Please design the bearing on which a bolt cutter's jaw rocks, and by which the owner takes up wear. It sits on a bolt shank of 9.92 mm that has a flat 4.12 mm from its axis. The jaw has a 14 mm bore and is 8.5 mm thick. A flat steel plate lies against each end, and the nut clamps plates and bearing together with about 12 kN; the jaw must still move freely, with about 0.1 mm of side play.

Turning the bolt has to shift the jaw's pivot by at least 0.3 mm either way. The jaw rocks through 12.5 degrees and presses with 23 kN at the peak of a cut. There is grease but no seal. Each tool takes two, so 40,000 a year.

An off-centre outside and a bore with a flat are awkward to turn but have one outline along their length. That suits pressing and sintering, with the flat formed by the core rod. The piece is then hardened, and its outside and ends are ground.

The outside is 13.96 mm, for 0.04 mm of play in the jaw. Its centre is 0.4 mm from the bolt's axis, on the side of the flat, which gives the adjustment asked for with some to spare. The thinnest wall is then 6.98 - 0.4 - 5 = 1.58 mm. I want at least 1.5 mm for even filling of the die, so there is little room for more throw.

The length of 8.6 mm holds the plates 0.1 mm further apart than the jaw is thick, and the clamping force bypasses the jaw. Pressure on the bolt is 23,000/(9.92 × 8.6) = 270 MPa, which is why the bush is hardened.

CAD program (CadQuery, mm):

```python
"""Eccentric bush."""

import math

import cadquery as cq

ECCENTRIC = 0.4                    # throw of the bush that the jaw rocks on, toward the flat
PIN_PLAY = 0.04                    # taken off each journal that runs, and is ground
SIDE_PLAY = 0.1                    # of the jaws between the straps, which the bushes hold apart
JAW_T = 8.5
SHANK_D, PIVOT_D = 10, 14          # holes in straps and bush, and in the jaw
BUSH_L = JAW_T + SIDE_PLAY
KEY_FLAT = 4.2


def keyed(play):
    """The section of the bush's bore, or less the play that of the shank."""
    r = (SHANK_D - play) / 2
    x = play - KEY_FLAT
    y = math.sqrt(r**2 - x**2)
    return cq.Workplane("XY").moveTo(x, -y).threePointArc((r, 0), (x, y)).close()


bush = (
    cq.Workplane("XY")
    .center(-ECCENTRIC, 0)
    .circle((PIVOT_D - PIN_PLAY) / 2)
    .extrude(BUSH_L / 2, both=True)
    .cut(keyed(0).extrude(BUSH_L, both=True))
)

result = bush
```
